Two service windows in a robot's base are closed by thin screwed plates. Each needs a seal that keeps out water at IP67 and survives being opened now and then.

- The window is 68 × 32 mm with 8 mm corners.
- Round it the base has a machined recess, 77.5 × 41.5 mm with 12.75 mm corners and 1.3 mm deep.
- The plate lies flat on the metal outside the recess and is only 2 mm thick, held at its four corners, so the seal must not push hard.
- The plate's screws stand outside the recess.
- Cleaning water; room temperature.
- 2,000 a year.

A thin plate held at four corners would bow over a solid rubber seal, so I take closed-cell EPDM foam. It needs little force, and its cells don't soak up water.

The sheet is 2 mm thick. When the plate meets the metal, the foam is squeezed to the recess's 1.3 mm, by 35 %, and it can't be overtightened. The frame is 4.5 mm wide, 77 × 41 mm outside, which leaves 0.25 mm to the recess all round, so it drops in without buckling. Its inside matches the window. Since the screws are further out, it needs no holes, and no leak path starts at one.

A steel-rule die cuts it in one stroke and costs little.

The part in build123d (millimetres):

```python
"""Side gasket."""

from build123d import *

GASKET_SHEET = 2
GASKET_WIDTH = 4.5
FOOT_CORNER = 8
SIDE_WINDOW = (68, 32)


def above(z):
    """A face that looks up."""
    return Pos(0, 0, z)


def block(face, width, height, corner, depth, mode=Mode.ADD, taper=0):
    """A rounded rectangle, extruded from a face."""
    with BuildSketch(Plane(face)) as outline:
        RectangleRounded(width, height, corner)
    return extrude(outline.sketch, depth, mode=mode, taper=taper)


def round_window(window, play=0):
    """Width, height and corner of a window's gasket; with play, of its recess. The plate's screws stand outside it."""
    rim = GASKET_WIDTH + play
    return window[0] + 2 * rim, window[1] + 2 * rim, FOOT_CORNER + rim


window = SIDE_WINDOW

with BuildPart() as gasket:
    block(above(0), *round_window(window), GASKET_SHEET)
    block(above(0), *window, FOOT_CORNER, GASKET_SHEET, Mode.SUBTRACT)

result = gasket.part
```
